- Supports the free end of a ball screw and takes the blow when the carriage overruns: 2.9 kN along the screw, away from the carriage.
- Datums: the foot, the screw's centreline, and the face toward the carriage (x 0).
- Screw axis: 40 above the foot.
- Bearing: 22 outside, 7 wide, x 3.5 to 10.5, free to slide endwise.
- Rubber stop on x 0: neck 19.9 across, barb 20.7, ending 2.8 deep. A 3 mm pin, 14 from the axis and 10° off straight down, to the right as seen from the carriage, keeps it from turning.
- Base: M4 threads at x 6, 17 each side. Pins of 3 mm can go in at x 20, 11 each side, after alignment.
- A cover strip rests 58 above the foot.
- Room: a channel 50 wide; an end cover at x 26.5.
- 300 a year.

The blow lands 40 mm above the foot, so tipping decides the shape. A plain 12 mm block tips about an edge 6 mm behind its screws, which puts 2,900 x 40 / 6 / 2 = 9.7 kN on each. An M4 of class 10.9 yields at 8.2 kN. A heel 14 mm long and 12 mm high moves the edge to 20 mm, and each screw takes 2.9 kN.

The heel also carries two 3 mm reamed holes. Once the screw has centred the block, the base is reamed through them, and the pins take the shear.

I mill it from 6061-T6 bar, heel included, with a 2 mm fillet where heel and block meet.

The 22 mm seat is 10.7 mm deep, so the bearing can float. The 1.3 mm lip left in front has a 19.5 mm hole that the stop snaps into. The pin's hole beside it is a press fit. The crown carries the strip and has two spare M4 threads.

CAD program (CadQuery, mm):

```python
"""Far block. Its foot lies on z = 8, so heights here are 8 more than those above the foot."""

import math
import cadquery as cq

TAP_DRILL = {3: 2.5, 4: 3.3, 5: 4.2, 6: 5, 8: 7}
CLEAR = {3: 3.4, 4: 4.5}
COUNTERBORE = {3: 6, 4: 7.5}
UNDER_TAP = 1.5  # drilled on past a blind thread
LEAD_IN = 0.5  # chamfer of bores
FLOOR_Z = 8
AXIS_Z = 48
STRIP_Z = 66
FAR_OD = 22
BLOCK_W, CROWN_W, EAR_Z = 42, 26, 62
BLOCK_SCREW_Y, BLOCK_SEAT_Z = 17, 57
DOWEL_D = 3
DOWEL_L = 8
DOWEL_Y = 11
DOWEL_PRESS_D = 2.98  # press fit for the pin that keeps the stop from turning
FAR_BLOCK_L = 12
HEEL_L, HEEL_H, HEEL_R = 14, 12, 2
HEEL_DOWEL_X = 20
SPARE_HOLE_X, SPARE_THREAD = 8, 4.5
BUMPER_LIP_D, BUMPER_LIP_L = 19.5, 1.3  # the lip that the rubber stop snaps into
RELIEF_TURN = -10
KEY_R = 14
KEY_PROUD = 4
KEY_SPOT = (KEY_R * math.sin(math.radians(RELIEF_TURN)), AXIS_Z - KEY_R * math.cos(math.radians(RELIEF_TURN)))
STRIP_SCREW_Y = 9


def block_blank(length):
    """A bearing block's outside: two ears, and a crown that carries the top strip."""
    foot = cq.Workplane(origin=(0, 0, FLOOR_Z))
    ears = foot.box(length, BLOCK_W, EAR_Z - FLOOR_Z, centered=(False, True, False))
    crown = foot.box(length, CROWN_W, STRIP_Z - FLOOR_Z, centered=(False, True, False))
    return ears.union(crown)


middle = FAR_BLOCK_L / 2
block = (
    block_blank(FAR_BLOCK_L)
    .copyWorkplane(cq.Workplane("YZ", origin=(FAR_BLOCK_L, 0, 0)))
    .pushPoints([(0, AXIS_Z)])
    .cboreHole(BUMPER_LIP_D, FAR_OD, FAR_BLOCK_L - BUMPER_LIP_L)
    .faces("<X or >X")
    .edges("%CIRCLE")
    .chamfer(LEAD_IN)
)

# the heel
heel = cq.Workplane(origin=(FAR_BLOCK_L, 0, FLOOR_Z)).box(
    HEEL_L, BLOCK_W, HEEL_H, centered=(False, True, False)
)
block = (
    block.union(heel)
    .edges(cq.selectors.NearestToPointSelector((FAR_BLOCK_L, 0, FLOOR_Z + HEEL_H)))
    .fillet(HEEL_R)
)

# seats of the screw heads, open to the sides
block = (
    block.copyWorkplane(cq.Workplane(origin=(0, 0, BLOCK_SEAT_Z)))
    .pushPoints([(middle, side * BLOCK_W / 2) for side in (-1, 1)])
    .slot2D(BLOCK_W - 2 * BLOCK_SCREW_Y + COUNTERBORE[4], COUNTERBORE[4], 90)
    .cutBlind(EAR_Z - BLOCK_SEAT_Z)
    .pushPoints([(middle, side * BLOCK_SCREW_Y) for side in (-1, 1)])
    .hole(CLEAR[4])
)

block = (
    block.copyWorkplane(cq.Workplane(origin=(0, 0, STRIP_Z)))
    .pushPoints([(SPARE_HOLE_X, side * STRIP_SCREW_Y) for side in (-1, 1)])
    .cboreHole(TAP_DRILL[4], 4, SPARE_THREAD, SPARE_THREAD + UNDER_TAP)
)

block = (
    block.copyWorkplane(cq.Workplane(origin=(0, 0, FLOOR_Z + HEEL_H)))
    .pushPoints([(HEEL_DOWEL_X, side * DOWEL_Y) for side in (-1, 1)])
    .hole(DOWEL_D)
)

key_y, key_z = KEY_SPOT
key_depth = DOWEL_L - KEY_PROUD
block = (
    block.copyWorkplane(cq.Workplane("ZY"))
    .pushPoints([(key_z, key_y)])
    .cboreHole(DOWEL_PRESS_D - 0.2, DOWEL_PRESS_D, key_depth, key_depth + 1)
)

result = block
```
